On a line-following toy car, each phototransistor looks straight down at white paper with a black line 19 mm wide. This part restricts its view.

What it has to do:

- Fit on a round clear lens, 3 mm in diameter and 5.2 mm tall with a domed tip, that stands on the underside of a small board 42.3 mm above the floor.
- Limit the view to a spot clearly narrower than the line.
- Keep out direct light from an LED 6.2 mm to the side, and light scattered by the main board, whose faces are 28.7 and 30.3 mm above the floor.
- Pass through a slot 5 mm wide in that main board.
- Stay on by itself when a pupil unplugs the sensor, and come off by hand.

Two per car, 20,000 a year.

A length of black silicone sleeving does all of this. It is cut from stock with a blade and needs no tool of its own.

The bore is 2.5 mm, so the sleeve stretches over the 3 mm lens and grips it. The outside is 4 mm, which leaves 0.5 mm each side in the slot.

Length sets the view. At 17 mm the sleeve reaches 11.8 mm beyond the lens and ends 25.3 mm above the floor. The widest ray crosses the bore once on the way, so the spot is 2.5 + 2 × 25.3 × 2.5 / 11.8 = 13 mm across, against a 19 mm line. The end also hangs 3.4 mm below the main board, so light scattered from the board cannot enter from the side.

CAD program (FreeCAD, mm):

```python
"""Sensor tube. Shades the phototransistor, so that it sees a spot of floor only.

z = 0 lies against the underside of the small board, and z points down to the floor.
"""

import FreeCAD as App
import Part
from FreeCAD import Vector

TUBE_D, TUBE_BORE, TUBE_L = 4, 2.5, 17  # silicone sleeving, stretched over the lens

tube = Part.makeCylinder(TUBE_D / 2, TUBE_L)
bore = Part.makeCylinder(TUBE_BORE / 2, TUBE_L + 2, Vector(0, 0, -1))

result = tube.cut(bore)
Part.show(result)
```
